This panel closes the service window in the back of a bench press and lets out warm air from the electronics behind it. Water may drip down the wall from a fitting, and 220 V terminals lie inside, so no slot may be wider than 5 mm.

Take the window's centre as datum. The window is 240 wide and 164 high. Six M4 inserts sit round it in three columns 130 apart and two rows 184 apart. The wall is flat and free over 300 x 220 mm about the same centre. It is plastic, so its inserts cannot earth a metal panel; an earth lead for an M4 stud comes to the panel's inner face, 100 mm left of the centre and 65 mm below it, seen from outside. A fitter takes the panel off for every service. Quantity: 300 a year.

The panel must cover, breathe, shed drips and be earthed. It is 1 mm DC01 steel, punched on a turret press and powder-coated, which needs no tool of its own beyond a standard louvre form.

At 272 x 196 mm it overlaps the window by 16 mm all round and leaves 6 mm from screw centres to the edge. The six holes are 4.5 mm for M4.

The screws sit in plastic and earth nothing, so without an earth of its own a loose live wire could make the panel live. An M4 x 10 stud is therefore welded to the inner face where the earth lead comes, 100 mm left of the centre and 65 mm below it, seen from outside. There it passes through the window, its centre 17 mm from the nearest edge. It is welded on before the panel is coated, and its thread and collar are masked from the powder. The panel must not go into use without the stud and its lead.

Ten louvres in two columns of five stand outward and open downward, so drips run over the hoods. Each is 56 mm long and 5 mm high, and leaves a slot 4 mm high, under the 5 mm allowed. Together they open about 2,000 mm² (ten times 4 x 50). They all lie within the window and clear of the screw holes, so punching one does not distort the other.

CAD program (CadQuery, mm):

```python
"""Rear panel, with its welded earth stud."""

import cadquery as cq

PANEL_W = 272
PANEL_H = 196
PANEL_T = 1
PANEL_R = 2
PANEL_PITCH = (130, 184)
LOUVRE_L, LOUVRE_W, LOUVRE_H, LOUVRE_PITCH, LOUVRE_ROWS, LOUVRE_Y = 56, 8, 5, (137, 23), 5, 17.5
EARTH_AT, STUD_D, STUD_L, STUD_COLLAR = (-100, -65), 4, 10, (5.5, 1)  # weld stud; thread and collar stay free of powder
CLEAR = {3: 3.4, 4: 4.5, 5: 5.5, 6: 6.6, 8: 9, 10: 11, 12: 13.5}


def louvre(z):
    """The hood of a louvre standing on z, open toward -y."""
    l, w, h = LOUVRE_L / 2, LOUVRE_W / 2, LOUVRE_H
    ends = (
        cq.Workplane("XZ")
        .polyline([(-l, z), (l, z), (l - h, z + h), (h - l, z + h)])
        .close()
        .extrude(w, both=True)
    )
    return (
        cq.Workplane("YZ")
        .polyline([(-w, z), (w, z), (-w, z + h)])
        .close()
        .extrude(l, both=True)
        .intersect(ends)
    )


def louvres(z):
    hood = louvre(z).val()
    return (
        cq.Workplane("XY")
        .pushPoints([
            (LOUVRE_PITCH[0] * (i - 0.5), LOUVRE_Y + LOUVRE_PITCH[1] * (j - (LOUVRE_ROWS - 1) / 2))
            for i in range(2) for j in range(LOUVRE_ROWS)
        ])
        .eachpoint(lambda loc: hood.moved(loc))
    )


def earth_stud():
    """The weld stud, standing inward from the inner face at z = 0."""
    foot = cq.Workplane("XY", origin=(*EARTH_AT, 0))
    collar = foot.circle(STUD_COLLAR[0] / 2).extrude(-STUD_COLLAR[1])
    return foot.circle(STUD_D / 2).extrude(-STUD_L).union(collar)


result = (
    cq.Workplane("XY")
    .rect(PANEL_W, PANEL_H)
    .extrude(PANEL_T)
    .edges("|Z")
    .fillet(PANEL_R)
    .faces(">Z")
    .workplane(origin=(0, 0, PANEL_T))
    .rarray(*PANEL_PITCH, 3, 2)
    .hole(CLEAR[4])
    .union(louvres(PANEL_T))
    .cut(louvres(0))
    .union(earth_stud())
)
```
